A nut must press an ER32 collet into its chuck with 25 kN and pull it out again with up to 4 kN; 30,000 a year are needed, for use in coolant at 12,000 rpm with at most 2 g mm of unbalance. Measured rearward from the collet's face, its 60 degree nose cone reaches 33 mm across at 5.5 mm, a groove with a 29.2 mm floor follows to 9.1 mm, and the chuck's M40 x 1.5 nose, threaded for 16 mm, starts at 12.7 mm; clamping advances the nut 4.4 mm on the chuck, while the slit head closes to 32 mm and slides 0.9 mm forward in the nut. The collet is fitted by hand, and a four-lug wrench turns the 50 mm rim with 136 N m, in recesses 6 to 7 mm wide and 2.5 to 3.5 mm deep at every 60 degrees.

The chuck comes within 8.4 mm of the nut's face, so whatever pulls the collet must sit ahead of that. I cut a 1.2 mm lip from the solid, ending at 7.9 mm. Its 32.8 mm opening lies 1.2 mm off centre: the tilted head passes, yet the wide side still overlaps a closed head by 0.8 mm.

So thin a lip at 4 kN calls for 42CrMo4, turned from tube and hardened through. The 30 degree seat is ground afterwards, and the groove behind it lets the wheel run out.

The thread ends in a relief 40.5 mm across. Slots 3 mm deep leave 1.75 mm of wall over it, and they run out on a 12.5 mm radius to keep a closed band at the rear.

The off-centre opening causes 9.5 g mm of unbalance. Four holes, 2 mm across and 4.5 mm deep, in the rear face on the lip's wide side cancel it.

CAD program (CadQuery, mm):

```python
"""Nut. Its axis is z, and depths run rearward from its front face.

The face of a seated collet, not yet clamped, lies at z = 0.1.
"""

import cadquery as cq
from math import radians, tan

RIM_D = 50
LENGTH = 22.5
FACE_D = 38.5
NOSE_ANGLE = 30  # to the face
NOSE_BLEND = 2
REAR_CHAMFER = 0.5
MOUTH_D = 27
MOUTH_LAND = 0.4
SEAT_ANGLE = 30  # to the axis
SEAT_END = 4.8
GROOVE_D = 35.5
GROOVE_W = 1.9  # the lip stands 1.1 behind the cone of a seated collet, clear of its rim
GROOVE_R = 0.5
LIP_D = 32.8
LIP_OFFSET = 1.2
LIP_T = 1.2  # its back clears the chuck's nose by 0.5 with the collet fully closed
LIP_BORE = 30.2  # as turned, before the opening is milled
LIP_CHAMFER = 0.25
LEAD_ARC = 220  # of the front chamfer, as far round as the collet's head can touch
BALANCE_HOLES = 4
BALANCE_D = 2
BALANCE_DEPTH = 4.5
BALANCE_CIRCLE = 45
BALANCE_STEP = 20
DRILL_POINT = 140
THREAD_D = 40
RELIEF_D = 40.5
RELIEF_W = 3
RELIEF_R = 0.5
RELIEF_ANGLE = 30
ENTRY_CHAMFER = 0.3  # beyond the thread's root
SLOTS = 6
SLOT_W = 6
SLOT_DEPTH = 3
SLOT_STRAIGHT = 9.5
RUNOUT_R = 12.5
NOSE_END = (RIM_D - FACE_D) / 2 * tan(radians(NOSE_ANGLE))
SEAT_D = MOUTH_D + 2 * (SEAT_END - MOUTH_LAND) * tan(radians(SEAT_ANGLE))
LIP_FRONT = SEAT_END + GROOVE_W
LIP_BACK = LIP_FRONT + LIP_T
LEAD_START = 180 - LEAD_ARC / 2
BALANCE_ANGLES = [180 + (n - (BALANCE_HOLES - 1) / 2) * BALANCE_STEP for n in range(BALANCE_HOLES)]
BALANCE_TIP = BALANCE_D / 2 / tan(radians(DRILL_POINT / 2))
RELIEF_END = LIP_BACK + RELIEF_W
THREAD_END = RELIEF_END + (RELIEF_D - THREAD_D) / 2 / tan(radians(RELIEF_ANGLE))
RUNOUT_AXIS = RIM_D / 2 - SLOT_DEPTH + RUNOUT_R

# Turned ring
section = (
    cq.Sketch()
    .polygon([
        (MOUTH_D / 2, 0),
        (FACE_D / 2, 0),
        (RIM_D / 2, NOSE_END),
        (RIM_D / 2, LENGTH - REAR_CHAMFER),
        (RIM_D / 2 - REAR_CHAMFER, LENGTH),
        (THREAD_D / 2 + ENTRY_CHAMFER, LENGTH),
        (THREAD_D / 2, LENGTH - ENTRY_CHAMFER),
        (THREAD_D / 2, THREAD_END),
        (RELIEF_D / 2, RELIEF_END),
        (RELIEF_D / 2, LIP_BACK),
        (LIP_BORE / 2, LIP_BACK),
        (LIP_BORE / 2, LIP_FRONT),
        (GROOVE_D / 2, LIP_FRONT),
        (GROOVE_D / 2, SEAT_END),
        (SEAT_D / 2, SEAT_END),
        (MOUTH_D / 2, MOUTH_LAND),
        (MOUTH_D / 2, 0),
    ])
    .vertices(cq.selectors.NearestToPointSelector((RIM_D / 2, NOSE_END, 0)))
    .fillet(NOSE_BLEND)
    .reset()
    .vertices(cq.selectors.NearestToPointSelector((RELIEF_D / 2, LIP_BACK, 0)))
    .fillet(RELIEF_R)
    .reset()
    .vertices(cq.selectors.BoxSelector(
        (GROOVE_D / 2 - 0.1, SEAT_END - 0.1, -1),
        (GROOVE_D / 2 + 0.1, LIP_FRONT + 0.1, 1),
    ))
    .fillet(GROOVE_R)
    .reset()
)
nut = cq.Workplane("XZ").placeSketch(section).revolve(360, (0, 0, 0), (0, 1, 0))

# Off-centre opening, which leaves the lip as a crescent; its chamfers lead the collet in and out
nut = (
    nut.copyWorkplane(cq.Workplane("XY", origin=(LIP_OFFSET, 0, LIP_BACK)))
    .cskHole(LIP_D, LIP_D + 2 * LIP_CHAMFER, 90, depth=LIP_T + GROOVE_R)
)
lead = cq.Solid.makeCone(
    LIP_D / 2 + LIP_CHAMFER, LIP_D / 2, LIP_CHAMFER, angleDegrees=LEAD_ARC
).moved(cq.Location((LIP_OFFSET, 0, LIP_FRONT), (0, 0, 1), LEAD_START))
nut = nut.cut(cq.Workplane(obj=lead))

# Balancing holes
drill = (
    cq.Workplane("XZ", origin=(BALANCE_CIRCLE / 2, 0, LENGTH))
    .polyline([
        (0, 0),
        (BALANCE_D / 2, 0),
        (BALANCE_D / 2, -BALANCE_DEPTH),
        (0, -BALANCE_DEPTH - BALANCE_TIP),
    ])
    .close()
    .revolve(360, (0, 0, 0), (0, 1, 0))
)
for angle in BALANCE_ANGLES:
    nut = nut.cut(drill.rotate((0, 0, 0), (0, 0, 1), angle))

# Wrench slots
slot = (
    cq.Workplane("XZ")
    .center(RUNOUT_AXIS, 0)
    .slot2D(2 * SLOT_STRAIGHT + 2 * RUNOUT_R, 2 * RUNOUT_R, 90)
    .extrude(SLOT_W / 2, both=True)
)
for n in range(SLOTS):
    nut = nut.cut(slot.rotate((0, 0, 0), (0, 0, 1), n * 360 / SLOTS))

result = nut
```
